Touch screen and buttons of a robot's console share one frame, which lies on a sloping sheet-steel desk. People press the buttons all day and strike the emergency stop with the palm.

All positions are from the screen's centre.

- The screen's body measures 327 × 249 mm, and its glass stands 8 mm above the desk. No ledge should collect dust round it.
- Four M5 fixings on 352 × 226 mm must reach down through the desk and the screen's flange to nuts, about 8.2 mm in all. Nothing may stand above the frame there.
- Five 22 mm control units (IEC 60947-5-1) sit in a row 180 mm below the centre, 59 mm apart, with the emergency stop at the left end. The stop's head is 38 mm across, the other buttons' rims 27 mm. All five have M22 × 1 threads, 20 mm long, for 4 mm ring nuts from below.
- The desk's openings, 330 × 252 mm for the screen and 295 × 42 mm for the buttons, must be covered.
- The desk is 440 mm wide and ends 260 mm below the centre.
- 12 needed yearly.

Making the frame as thick as the glass stands high settles most of it: 8 mm plate puts frame and glass flush. It is also stiff enough to carry the stop button over the desk's open slot. I use 5052-H32 aluminium, laser-cut, then drilled in a jig and painted.

The screen's opening is 328 × 250 mm, 0.5 mm clear of the body on each side. Outside, the frame is 376 × 344 mm with 12 mm corners. It covers both openings in the desk and leaves 9.5 mm of metal outside the fixings' holes.

For the fixings, four 5 mm holes are reamed through, and 20 mm self-clinching studs are pressed in flush with the top. That leaves 12 mm below for desk, screen flange and nut. Plain M5 studs won't do: their threads measure just under 5 mm and would slip through.

The five button holes are 22.3 mm. Plate and ring nut take 12 mm of the 20 mm threads; many 22 mm units grip 6 mm of panel at most and don't fit here. At 59 mm apart, the stop's head stays 26.5 mm from its neighbour's rim.

Dark all over, the frame would miss the yellow ground that ISO 13850 asks for behind an emergency stop. So a yellow disc, 50 mm across, is painted over the dark coat round the stop's hole. It shows 6 mm wide all round the stop's head and ends 1 mm short of the frame's lower edge.

The part in CadQuery (millimetres):

```python
"""Screen bezel. It lies on the desk at z = 0, with its top at z = 8. The screen's centre is at (0, -473), and -y runs down the slope."""

import cadquery as cq

PANEL_HOLE = 22.3
BEZEL_AT, BEZEL_SIZE, BEZEL_T, SCREEN_AT, SCREEN_SIZE, SCREEN_STUDS = 507, (376, 344), 8, 473, (328, 250), (352, 226)
BUTTON_AT, BUTTON_PITCH = 653, 59


def corners(size, at=(0, 0)):
    return [(at[0] + x * size[0] / 2, at[1] + y * size[1] / 2) for x in (-1, 1) for y in (-1, 1)]


def screen_studs():
    return corners(SCREEN_STUDS, (0, -SCREEN_AT))


def button_spots():
    return [(k * BUTTON_PITCH, -BUTTON_AT) for k in range(-2, 3)]


def bezel_blank():
    window = (
        cq.Workplane("XY", origin=(0, -SCREEN_AT, 0))
        .rect(*SCREEN_SIZE)
        .extrude(BEZEL_T)
        .edges("|Z")
        .fillet(4)
    )
    return (
        cq.Workplane("XY", origin=(0, -BEZEL_AT, 0))
        .rect(*BEZEL_SIZE)
        .extrude(BEZEL_T)
        .edges("|Z")
        .fillet(12)
        .cut(window)
    )


result = (
    bezel_blank()
    .copyWorkplane(cq.Workplane("XY", origin=(0, 0, BEZEL_T)))
    .pushPoints(button_spots())
    .hole(PANEL_HOLE)  # the first is the emergency stop's; a yellow disc, 50 across, is painted round it
    .pushPoints(screen_studs())
    .hole(5)
)
```
